We need a fixed mark for zeroing a robot joint. A sprung pin, 4 mm thick with a 90° point blunted to 1 mm, is pressed along the post's axis onto its end. The joint is at zero where the pin sinks deepest, 2.5 mm below the end face.

One post must suit two places. In the first, the end face stands 75 mm above an iron boss with a reamed 10 mm hole, 19 mm deep. In the second it stands 61 mm above an aluminium boss, whose 10 mm hole is 33 mm deep. Nothing may work loose.

The pin can push sideways with 10 N, and the end may then give 0.03 mm at most. Foundry dust and damp get at it. Each robot has two, so we need 800 a year.

Both places allow 94 mm from end face to hole bottom. I make the post 90 mm long, so that it can be pressed to the right height in either with 4 mm to spare.

It is turned from stainless 303, which cuts freely and needs no plating that would blur the notch. At 10.03 mm it is 0.03 mm larger than the hole and holds by its press fit. Both ends have a 0.5 mm chamfer to start it.

With 75 mm standing free, 10 N bends it by 10 x 75³ / (3 x 193,000 x 491) = 0.015 mm, half the allowance. An 8 mm post would give 0.036 mm and fail.

The mark is a V milled right across the end, 3 mm deep and with 90° between its flanks. The pin's cone lies on both flanks, and its blunt tip stays 0.5 mm clear of the bottom.

CAD program (CadQuery, mm):

```python
"""Notch post."""

import cadquery as cq

LEAD_IN = 0.5  # chamfer on shaft ends, shoulders and bores

TIGHT = 0.015
NOTCH_DEPTH = 3
NOTCHES = {"Gauge notch": (8, 10), "Notch post": (10, 90), "Notch rod": (8, 65)}  # diameter, length

name = "Notch post"
d, length = NOTCHES[name]

notch = (
    cq.Workplane("YZ")
    .polyline([(0, -NOTCH_DEPTH), (NOTCH_DEPTH + 1, 1), (-NOTCH_DEPTH - 1, 1)])
    .close()
    .extrude(10, both=True)
)

result = (
    cq.Workplane("XY")
    .circle(d / 2 + TIGHT)
    .extrude(-length)
    .faces("|Z")
    .edges()
    .chamfer(LEAD_IN)
    .cut(notch)
)
```
